A small pump sits in a dry room inside a water tank and draws water through the room's wall. One flexible piece should carry the water and seal the wall. Datum: the pump's centre line, y toward the water; the tube's axis is 2.1 mm above the tank's floor.
- Pump inlet: a 2.6 mm spigot that ends at y 11.
- Wall: from y 18 to 19.2, with an arched notch of 3 mm radius round the axis, open down to the floor. The wall is welded down onto the floor after the pump is in.
- Beyond the wall the tank is free. The water is up to 46 mm deep and should be used to the last.
- Flow 5 ml/min.
- Clean water with a little floor cleaner, for years.
- 50,000 a year, no access after welding.

Nobody can reach this joint again, so I want no clamp and no glue. Silicone keeps its spring in water for years, and moulding it round a core pin lets tube and seal be one piece.

The tube is 4 mm outside and 2.2 mm inside, from y 7.5 to 30. It is stretched by 18% over 3.5 mm of the 2.6 mm spigot, which holds it against so little pressure. The other end opens 11 mm beyond the wall, almost on the floor, and so leaves little water behind.

Where it passes the wall it has an arched collar, 2.8 mm long, that overlaps the 1.2 mm wall by 0.8 mm on each side. The collar's radius is 3.3 mm in a notch of 3 mm, and its flat foot reaches 0.2 mm below the floor's surface. When the wall comes down for welding, it squeezes the collar on all sides.

The part in build123d (millimetres):

```python
"""Suction tube. From the pump's inlet into the water. Its collar is squeezed between the tank's floor (TRAY_TOP) and the notch in the dry room's wall. z is the brief's y, from the pump's centre line; the program's y points down from the tube's axis."""

import math
from build123d import *

DRAFT = 0.7


def lean(height, angle=DRAFT):
    return height * math.tan(math.radians(angle))


TRAY_TOP = 16.3
DRY_HALF = 18
TUBE_Z = TRAY_TOP + 2.1
TUBE_NOTCH = 3


def outline(corners):
    """A polygon; a third number rounds that corner."""
    with BuildSketch() as sketch:
        points = [corner[:2] for corner in corners]
        area = sum(a[0] * b[1] - b[0] * a[1] for a, b in zip(points, points[1:] + points[:1]))
        Polygon(*(points if area > 0 else points[::-1]), align=None)
        for x, y, radius in (corner for corner in corners if len(corner) > 2 and corner[2]):
            fillet(sketch.vertices().sort_by_distance((x, y, 0))[0], radius)
    return sketch.sketch


def prism(sketch, z0, z1, angle=DRAFT):
    """The sketch at z0, extruded to z1; the sides lean in by the angle, or out if it is negative."""
    with BuildPart() as part:
        with BuildSketch(Plane.XY.offset(z0)):
            add(sketch)
        extrude(amount=z1 - z0)
        if angle:
            draft(part.faces().filter_by(Plane.XY, reverse=True), Plane((0, 0, z0), z_dir=(0, 0, z1 - z0)), angle)
    return part.part


def turned(profile, at=(0, 0), start=0, sweep=360):
    """A profile of (radius, z) revolved about an upright axis."""
    with BuildPart() as part:
        with BuildSketch(Plane.XZ.rotated((0, 0, start))):
            add(outline(profile))
        revolve(axis=Axis.Z, revolution_arc=sweep)
    return Pos(*at) * part.part


def post(x, y, z0, z1, diameter, angle=DRAFT):
    return turned([(0, z0), (diameter / 2, z0), (diameter / 2 - lean(abs(z1 - z0), angle), z1), (0, z1)], (x, y))


def pin(x, y, z0, z1, diameter):
    return post(x, y, z0, z1, diameter, 0)


def join(*solids):
    add(list(solids))


def cut(*solids):
    add(list(solids), mode=Mode.SUBTRACT)


half, foot = TUBE_NOTCH + 0.3, TUBE_Z - TRAY_TOP + 0.2
with BuildPart() as tube:
    join(pin(0, 0, 7.5, 30, 4), prism(outline([(-half, foot), (-half, -half, half - 0.1), (half, -half, half - 0.1), (half, foot)]), DRY_HALF - 0.8, DRY_HALF + 2, 0))
    cut(pin(0, 0, 7.5, 30, 2.2))

result = tube.part
```
